Two round screens act as the eyes of a toy head. One part must hold both behind their windows; 30,000 a year, indoors.

Datum: x = 0 mid-plane, y rearward, z up from the table.

- Eye axes pass through (±28, -45.7, 46), 24° outward and 5° up. The back of each screen's board lies 10.4 mm behind that point along the axis.
- Boards: 37.5 mm diameter, 1.2 mm thick, with a 14 mm wide tab at the bottom. A lead socket, 10 x 2.9 mm, stands on the back, 6 mm below centre.
- A foam ring in front of each screen is squeezed by 1 mm and must not be dragged sideways by more than 0.6 mm.
- Four 4.5 mm bosses for 2 mm screws end at y -26.5, at x ±12.5, z 19 and 69.
- A 14 mm wide tongue with a strap on it, at x 0, z 23 to 26.6, reaches y -26.5; a 5.1 mm screw boss under it, down to z 18.5, reaches y -25.6. Microphone wires pass above at z 31.

Both eye angles come from one black ABS moulding, so the screens can't drift apart. A 33 x 58 mm plate, 1.6 mm thick, lands on the four bosses, and two cups grow forward from it.

Each cup has a 38.2 mm pocket with a slot for the tab, which keys the picture upright. The board is taped to its floor. The floor slants with the eye, but the pocket's walls run along y, the mould's pull, so no slides are needed. A 24 mm square window in the floor clears the lead socket. The cups are hollow behind, which keeps their floors at 1.6 mm too.

Collars 2.5 mm deep on the upper two screws slip over the bosses with 0.1 mm all round. They engage before the foam touches, as the foam takes only the last 1.1 mm of travel. A 16 mm slot at the bottom passes the tongue and wires.

CAD program (CadQuery, mm):

```python
"""Display carrier."""

import math
import cadquery as cq

FUR = 2  # thickness of the head's fur cover
BACKING = 1
EYE_AT, EYE_SPLAY, EYE_TILT = (28, -45.7, 46), 24, 5
SEAT = -FUR - BACKING  # outer face of the head's housing, under the cloth
GASKET_GAP = 2
GLASS_THICK = 2
MODULE_THICK = 1.2
MODULE_TAB = (14, 21.6)
WALL = 2.2
PLAY = 0.1
CLEAR_HOLE = 2.3
BOSS_D = 4.5
CARRIER_SCREWS = [(s * 12.5, z) for z in (19, 69) for s in (-1, 1)]
CARRIER_Y, CARRIER_WALL, POCKET_R, POCKET_H, GUIDE_H = -26.5, 1.6, 19.1, 2.4, 2.5
SCREEN = SEAT - WALL - GASKET_GAP
MODULE_BACK = SCREEN - GLASS_THICK - MODULE_THICK
FAR = 80  # beyond every piece


def eye(level=0):
    """The plane square to the right eye's axis."""
    splay, tilt = math.radians(EYE_SPLAY), math.radians(EYE_TILT)
    axis = cq.Vector(math.sin(splay) * math.cos(tilt), -math.cos(splay) * math.cos(tilt), math.sin(tilt))
    return cq.Plane(cq.Vector(*EYE_AT) + axis * level, cq.Vector(math.cos(splay), math.sin(splay), 0), axis)


def pocket_circle(radius, level):
    """A circle round the right screen's board, moved straight back or forward to that level: the pocket's walls lie along the mould's pull."""
    middle = MODULE_BACK + MODULE_THICK / 2
    board = eye(middle)
    shift = cq.Location((0, (level - middle) / board.zDir.y, 0))
    return cq.Wire.makeCircle(radius, cq.Vector(0, 0, 0), cq.Vector(0, 0, 1)).moved(shift * board.location)


back, deep, grow = CARRIER_Y + CARRIER_WALL, MODULE_BACK - 24, 0.45

outside = cq.Solid.makeLoft(
    [pocket_circle(POCKET_R + CARRIER_WALL, MODULE_BACK + POCKET_H), pocket_circle(POCKET_R + CARRIER_WALL + grow, deep)], True
)
pocket = cq.Solid.makeLoft([pocket_circle(POCKET_R, MODULE_BACK + 2 * POCKET_H), pocket_circle(POCKET_R, MODULE_BACK)], True)
key = (  # key for the module's tab
    cq.Workplane(eye(MODULE_BACK))
    .center(MODULE_THICK / 2 * math.tan(math.radians(EYE_SPLAY)), -POCKET_R)
    .rect(MODULE_TAB[0] + 0.8, 2 * POCKET_R)
    .val()
)
cup = (
    cq.Workplane(obj=outside)
    .cut(cq.Workplane(obj=pocket))
    .cut(cq.Workplane(obj=cq.Solid.extrudeLinear(key, [], cq.Vector(0, -2 * POCKET_H, 0))))
    .intersect(cq.Workplane("XZ", origin=(0, back, 0)).rect(4 * FAR, 4 * FAR).extrude(FAR))
)

window = cq.Workplane(eye(MODULE_BACK + PLAY)).rect(24, 24).val()  # window for the socket and the parts on the module's back
window = window.fillet2D(5, window.Vertices())
hollow = (
    cq.Workplane(obj=cq.Solid.makeLoft([pocket_circle(POCKET_R, MODULE_BACK - CARRIER_WALL), pocket_circle(POCKET_R + grow, deep)], True))
    .faces("<Y")
    .edges()
    .fillet(CARRIER_WALL / 2)  # under the pocket's floor
    .union(cq.Workplane(obj=cq.Solid.extrudeLinear(window, [], cq.Vector(0, 2 * CARRIER_WALL, 0))))
)

(x, low), high = CARRIER_SCREWS[1], CARRIER_SCREWS[2][1]
carrier = (
    cq.Workplane("XZ", origin=(0, back, 0))
    .moveTo(0, (low + high) / 2)
    .rect(2 * x + 8, high - low + 8)
    .extrude(CARRIER_WALL)
    .edges("|Y")
    .fillet(4)
    .pushPoints(CARRIER_SCREWS)
    .circle(CLEAR_HOLE / 2)
    .cutBlind(CARRIER_WALL)
    .pushPoints([(0, low)])  # way for the microphone's lead and the tray's tongue
    .slot2D(32, 16, 90)
    .cutBlind(CARRIER_WALL)
)
carrier = (
    carrier.union(cup.mirror("YZ", union=True))
    .edges()
    .filter(lambda e: CARRIER_Y - PLAY < e.Center().y < back - PLAY and e.geomType() not in ("LINE", "CIRCLE"))
    .fillet(CARRIER_WALL / 2)  # where the cups meet the plate
)

# two guides find the shell's bosses before the gaskets touch
guide = BOSS_D / 2 + PLAY
front = cq.Vector(0, -1, 0)
ring = (
    cq.Workplane(obj=cq.Solid.makeCone(guide + 1.3, guide + 1.2, GUIDE_H, cq.Vector(0, 0, 0), front))
    .cut(cq.Workplane(obj=cq.Solid.makeCone(guide, guide + 0.03, GUIDE_H, cq.Vector(0, 0, 0), front)))
    .cut(cq.Workplane(obj=cq.Solid.makeCone(guide, guide + 0.5, 0.6, cq.Vector(0, 0.6 - GUIDE_H, 0), front)))
)
for x, z in CARRIER_SCREWS[2:]:
    carrier = carrier.union(ring.translate((x, CARRIER_Y, z)))

result = carrier.cut(hollow.mirror("YZ", union=True))
```
